- A drawer for a robot's electronics, pulled out forwards for service.
- Datum: front tube's front face at y = 0, mid-width, channels' running face at z = 0; y rearward.
- Channels: webs at x = ±166, 16 high inside, legs reaching in to x = ±153.
- Front tube: top at z = -2; M5 threads at x = ±130, z = -12.
- Rear: two 6 mm pins at x = ±90, z = 17, tips at y = 276, in rubber grommets for 10 mm holes. Room ends at y = 290.
- M4 studs (pitch; centre x, y): driver 146 × 80 (-20, 112); contactor 56 (114, 144); fuses 72 (114, 67); diode 52 (114, 104); rail 184 (61, 222); along y, sockets 48 (32, 33) and 40 (-70, 33).
- Circuit board: M3 standoffs, 100 × 62 (-96, 217).
- 2.5 kg, 3 g shocks: 75 N.
- Dry; 50 a year.

The plate spans 306 mm between the channels' lower legs. A flat 2 mm sheet would sag about 2 mm under 75 N spread evenly, so I fold its edges instead of making it thicker. The front lip and the rear upstand run across the span and stiffen it. 5052 takes the folds, and the laser cuts all holes in one go.

The front lip reaches 20 mm down over the tube and has 6.6 mm holes for the two screws. The rear upstand is 240 mm wide and 30 mm high, with two 10 mm holes for the grommets, so the pins hold the back without a screw that nobody could reach.

The sides are folded up 14 mm. They run inside the 16 mm channels with 1 mm of play at each side and keep the drawer from tipping as it comes out. Sixteen 4 mm holes take press-in studs with flush heads, so the underside slides freely; four of 4.2 mm take the board's standoffs.

The model, in CadQuery:

```python
"""Electronics plate.

z = 0 is its underside, on the channels' running face; y = 0 lies 52 mm behind the front tube's front face.
middle_z and the heights in gear_pins are measured in the robot, where the underside is at gear_z."""

import cadquery as cq

SIDES = (1, -1)
clear = {3: 3.4, 4: 4.5, 5: 5.5, 6: 6.6, 8: 9.0, 10: 10.5, 16: 16.5}


def corners(x, y, at=(0, 0)):
    return [(at[0] + i * x, at[1] + j * y) for j in SIDES for i in SIDES]


def pair(x, y):
    return [(x, y), (-x, y)]


sheet_t, bend_r = 2, 2
tube = 20
frame_front = -42
frame_y0 = frame_front - tube / 2
middle_z = 258
gear_screw_x = 130
socket_size = (18, 36)
runner_size = (20, 15, 2)
gear_x, gear_z, gear_y0, gear_y1, gear_flange, gear_lip = 165, middle_z + tube / 2 + runner_size[2], frame_y0 - sheet_t, 234, 14, 22
gear_back = (240, 30)
gear_pins = pair(90, 287)
gear_pin_hole = 10
driver_at = (-20, 60)
fuse_at = (114, 15)
diode_at = (114, 52)
contactor_at = (114, 92)
din_at = (61, 170)
board_at = (-96, 165)
driver_screws = corners(73, 40, driver_at)
power_socket_at, power_socket_size = (32, -19), (36, socket_size[1], socket_size[0])
signal_socket_at = (-70, -19)
signal_socket_size = (24, 28, 14)
power_socket_screws, signal_socket_screws = ([(x, y + s * (size[1] / 2 + 6)) for s in SIDES] for (x, y), size in ((power_socket_at, power_socket_size), (signal_socket_at, signal_socket_size)))
contactor_screws = [(contactor_at[0] + s * 28, contactor_at[1]) for s in SIDES]
fuse_screws = [(fuse_at[0] + s * 36, fuse_at[1]) for s in SIDES]
diode_screws = [(diode_at[0] + s * 26, diode_at[1]) for s in SIDES]
din_screws = [(din_at[0] + s * 92, din_at[1]) for s in SIDES]
board_holes = corners(50, 31)
board_screws = [(board_at[0] + x, board_at[1] + y) for x, y in board_holes]

bend = sheet_t + bend_r


def front(y):
    """A workplane across the robot, with x and z as its axes, looking forward."""
    return cq.Workplane("XZ", origin=(0, y, 0))


def bent_section(plane, reach, height):
    """Sheet whose outer face runs from the origin along x to reach, then turns left up to height."""
    return (
        plane.moveTo(0, 0)
        .lineTo(reach - bend, 0)
        .tangentArcPoint((bend, bend))
        .lineTo(reach, height)
        .lineTo(reach - sheet_t, height)
        .lineTo(reach - sheet_t, bend)
        .tangentArcPoint((-bend_r, -bend_r))
        .lineTo(0, sheet_t)
        .close()
    )


gear_screws = driver_screws + contactor_screws + fuse_screws + diode_screws + din_screws + power_socket_screws + signal_socket_screws

# plate with its side flanges
part = (
    bent_section(front(gear_y0 + bend), gear_x, gear_flange)
    .extrude(-(gear_y1 - gear_y0 - 2 * bend))
    .mirror("YZ", union=True)
)

# front lip, turned down
lip_plane = cq.Plane(origin=(0, 0, sheet_t), xDir=(0, -1, 0), normal=(1, 0, 0))
part = part.union(bent_section(cq.Workplane(lip_plane), -gear_y0, gear_lip).extrude(gear_x - 2 * bend, both=True))

# back flange, turned up
part = part.union(bent_section(cq.Workplane("YZ"), gear_y1, gear_back[1]).extrude(gear_back[0] / 2, both=True))

# flush studs leave the underside smooth
part = part.cut(cq.Workplane("XY").pushPoints(gear_screws).circle(4 / 2).extrude(sheet_t))
part = part.cut(cq.Workplane("XY").pushPoints(board_screws).circle(4.2 / 2).extrude(sheet_t))
part = part.cut(front(gear_y0).pushPoints(pair(gear_screw_x, middle_z - gear_z)).circle(clear[6] / 2).extrude(-sheet_t))
part = part.cut(front(gear_y1).pushPoints([(x, z - gear_z) for x, z in gear_pins]).circle(gear_pin_hole / 2).extrude(sheet_t))

result = part
```
